Each of the torch's three gas valves needs a screwed cap that guides its stem: 1,800 a year. Zero is the torch head's face, outward positive.

In the head is an M12 × 1 thread, 8.5 mm deep. The cap is screwed in tight with a thread sealant approved for oxygen, which keeps the gas from leaking past this thread and helps to keep the cap from turning out with the stem. The stem has an M8 × 1 thread which, with the valve shut, lies from −7 to 0. Above it the stem is 6.45 mm across, with an O-ring 4.5 × 1 in a groove 4.9 mm across, from 9 to 10.4. Below the thread is a collar 9 mm across whose upper face lies at −9.

Opening moves the stem out by 2 mm. The cap must stop it there, so that it can't be screwed out under pressure. The knob's underside is at 19 when shut. Gases are oxygen at 4 bar and acetylene at 0.5 bar.

The cap is turned from brass hexagon bar, 14 mm across flats, so the spanner faces come with the stock. Both threads and the bore are cut in one chucking, which keeps the stem square to its valve seat.

The inner end lies at −7. The stem's collar, 2 mm below it when shut, meets that end when fully open and can't pass the M8 thread.

The M8 thread runs from −7 to 3. The stem's 7 mm of thread therefore stays fully engaged through the whole stroke.

Above it the bore is reamed 6.5 mm out to the end at 16. The O-ring moves between 9 and 12.4 and never leaves this smooth part. The 0.8 mm gap squeezes its 1 mm cord.

The outer M12 × 1 thread is relieved next to the hexagon, so the hexagon seats on the head. The neck is 11 mm across and ends 3 mm below the shut knob.

The part in FreeCAD (millimetres):

```python
"""Bonnet."""

import FreeCAD as App
import Part
from FreeCAD import Vector

POINT = 0.3  # length of a 118 degree drill point, in diameters

BONNET_AF = 14
GLAND_BORE = 6.5


def spin(points):
    """Revolves a closed half section (d, z) about the Z axis."""
    section = [Vector(0, d / 2, z) for d, z in points]
    face = Part.Face(Part.makePolygon(section + section[:1]))
    return face.revolve(Vector(0, 0, 0), Vector(0, 0, 1), 360)


def hexagon(af, start, end):
    corner = Vector(af / 3 ** 0.5, 0, start)
    turn = App.Rotation(Vector(0, 0, 1), 60)
    corners = [corner]
    for _ in range(5):
        corners.append(turn.multVec(corners[-1]))
    six = Part.Face(Part.makePolygon(corners + corners[:1]))
    return six.extrude(Vector(0, 0, end - start))


edge = 0.7
flange = BONNET_AF * 1.16

outline = [
    (0, -7),
    (12 - 2 * edge, -7),
    (12, -7 + edge),
    (12, -2),
    (10.6, -2),
    (10.6, 0),
    (flange - 2 * edge, 0),
    (flange, edge),
    (flange, 6 - edge),
    (flange - 2 * edge, 6),
    (11, 6),
    (11, 16 - edge),
    (11 - 2 * edge, 16),
    (0, 16),
]
body = spin(outline).common(hexagon(BONNET_AF, -8, 17))

# M8x1 thread, 10 deep, with its 7 mm pilot drill
tap = spin([(0, -8), (8, -8), (8, 3), (7, 3), (7, 5), (0, 5 + POINT * 7)])
gland = Part.makeCylinder(GLAND_BORE / 2, 25, Vector(0, 0, -8))

result = body.cut(tap).cut(gland)
Part.show(result)
```
